- Seals the joint between a motor's rear shield and the cover over its encoder against dust and oil mist.
- Cover: flat foot, 81.7 mm square at its face with 7.5 mm corners, and a 74 mm bore.
- Shield: flat painted face with a centring ring of 73.5 mm, which has a 0.6 mm fillet at its root.
- Four M4 screws stand on a 70 mm square. Round each, the shield has a pad 6.6 mm across and 0.8 mm high, also with a 0.6 mm fillet. The cover stops on these pads.
- Must survive being opened for service.
- Up to 110 °C at full current.
- 3,000 a year.

Because the cover stops on pads 0.8 mm high, the thickness alone sets the squeeze. A 1 mm sheet is pressed by a fifth, however hard the screws are turned.

All edges follow from what must not be pinched. The bore is 74.7 mm and clears the fillet of the centring ring. The 8 mm screw holes clear the pads with their fillets, so no rubber gets under a stop. Outside it is 81.6 mm square, just inside the foot's edge.

The sealing band round the bore is narrowest in the middle of each side, at 3.45 mm. Between bore and screw holes there are 8 mm, so the seal runs inside the screws.

Nitrile rubber stands the oil. At 110 °C it is near its upper limit, and how it ages there is to be tested. A steel-rule die cuts the outline and all holes in one stroke.

The part in CadQuery (millimetres):

```python
"""Cover gasket."""

import cadquery as cq

ROOT_R = 0.6
RING_D = 73.5
GASKET_T = 1
FOOT = 82
FOOT_R = 7.5
FOOT_SCREWS = 70
COVER_GASKET, COVER_GASKET_BORE, COVER_GASKET_HOLE = FOOT - 0.4, RING_D + 2 * ROOT_R, 8


gasket = (
    cq.Workplane("XY")
    .box(COVER_GASKET, COVER_GASKET, GASKET_T, centered=(True, True, False))
    .edges("|Z")
    .fillet(FOOT_R)
    .faces(">Z")
    .workplane()
    .hole(COVER_GASKET_BORE)
    .faces(">Z")
    .workplane(origin=(0, 0, GASKET_T))
    .rarray(FOOT_SCREWS, FOOT_SCREWS, 2, 2)
    .hole(COVER_GASKET_HOLE)
)

result = gasket
```
